A small mower wheel has a solid rubber tyre and needs a rigid core to bond into it, made as two identical pieces that meet at the wheel's middle plane. Measured from that plane, the tyre's bore widens from 117.3 to 118 mm over the first 37 mm, then steps out to 124 mm as far as 40 mm.

At its outer end each piece holds a ball bearing of 12 × 32 × 10 mm, flush at 40 mm. A steel tube 17 mm across runs between the two bearings' inner rings and must not be touched. A knock puts 750 N on the wheel, half of it on each bearing. The wheel works in wet grass and fertiliser. Yearly need: 3,200 pieces, so one tool should make them all.

Splitting the wheel at its middle leaves each half open toward that plane, so the mould's core simply pulls out, and one tool makes every piece. Glass-filled nylon, PA6-GF30, doesn't rust and is stiff enough for a bearing seat: 375 N on 32 × 10 mm is only 1.2 MPa.

The outer wall is 3 to 4 mm thick and follows the tyre's taper. Its 124 mm flange drops into the tyre's step, so the bond isn't alone in holding the half sideways. A 3.5 mm web joins this wall to the hub, with eight ribs of 2.2 mm behind it and inside corners of 1.8 mm.

The plastic enters through a disc in the hub, so no weld line crosses the seat. The disc is drilled out, and the seat is bored to 31.91 mm, which presses the bearing in. A shoulder with a 27 mm opening stops the outer ring and clears the steel tube.

The part in build123d (millimetres):

```python
"""Caster rim. One of two like halves, from the wheel's middle plane to its face."""

import math
from build123d import *

CASTER_W = 82
CASTER_RIM_R = 62


def outline(corners, inset=0.0):
    """A face from corners (u, v) or (u, v, radius), shrunk all round by inset."""
    points = [Vector(c[0], c[1]) for c in corners]
    hand = math.copysign(1, sum(a.cross(b).Z for a, b in zip(points, points[1:] + points[:1])))
    runs = []
    for k, corner in enumerate(corners):
        come, go = (points[k] - points[k - 1]).normalized(), (points[(k + 1) % len(points)] - points[k]).normalized()
        turn = math.atan2(come.cross(go).Z, come.dot(go))
        at = points[k] + Vector(0, 0, hand).cross(come + go) * (inset / (1 + come.dot(go)))
        radius = corner[2] - inset * math.copysign(1, turn * hand) if len(corner) > 2 and corner[2] else 0
        reach = max(radius, 0) * math.tan(abs(turn) / 2)
        runs.append((at - come * reach, come, at + go * reach))
    edges = []
    for (start, way, end), following in zip(runs, runs[1:] + runs[:1]):
        if (end - start).length > 1e-6:
            edges.append(Edge.make_tangent_arc(start, way, end))
        if (following[0] - end).length > 1e-6:
            edges.append(Edge.make_line(end, following[0]))
    face = Face(Wire(edges))
    return face if face.normal_at().Z > 0 else -face


def oblong(length, width, radius=0, x=0, y=0):
    return [(x + a * length / 2, y + b * width / 2, radius) for a, b in ((-1, -1), (1, -1), (1, 1), (-1, 1))]


def drafted(corners, z0, z1, draft, inset=0.0):
    """The outline at z0, drawn to z1 with walls that lean in by draft degrees."""
    base = Pos(0, 0, z0) * outline(corners, inset)
    body = Solid.extrude(base, (0, 0, z1 - z0))
    if not draft:
        return body
    walls = [f for f in body.faces() if abs(f.normal_at().Z) < 0.5]
    return body.draft(walls, Plane((0, 0, z0), z_dir=(0, 0, z1 - z0)), draft)


def turned(profile):
    """A solid of revolution about z from corners (radius, z) or (radius, z, corner radius)."""
    return Solid.revolve(Plane.XZ * outline(profile), 360, Axis.Z)


CASTER_FACE, CASTER_SEAT_R, CASTER_BEARING_D, CASTER_BEARING_W = CASTER_W / 2 - 1, CASTER_RIM_R - 3, 32, 10  # 6201
CASTER_BORE = CASTER_BEARING_D - 0.09
CASTER_SHOULDER_D, CASTER_CORNER_R = 27, 1.8

seat = CASTER_FACE - CASTER_BEARING_W
with BuildPart() as rim:
    add(turned([(CASTER_SEAT_R - 3.4, 0), (CASTER_SEAT_R - 0.35, 0), (CASTER_SEAT_R, CASTER_FACE - 3), (CASTER_RIM_R, CASTER_FACE - 3), (CASTER_RIM_R, CASTER_FACE, 1), (CASTER_BORE / 2, CASTER_FACE), (CASTER_BORE / 2, seat), (CASTER_SHOULDER_D / 2, seat), (CASTER_SHOULDER_D / 2, seat - 3), (19.6, seat - 3), (19.8, CASTER_FACE - 3.5, CASTER_CORNER_R), (CASTER_SEAT_R - 3.8, CASTER_FACE - 3.5, CASTER_CORNER_R)]))
    rib = drafted(oblong(CASTER_SEAT_R - 20, 2.2, 0, CASTER_SEAT_R / 2 + 8), CASTER_FACE - 3, seat - 3, 0.75)
    add([Rot(0, 0, 45 * k) * rib for k in range(8)])

result = rim.part
```
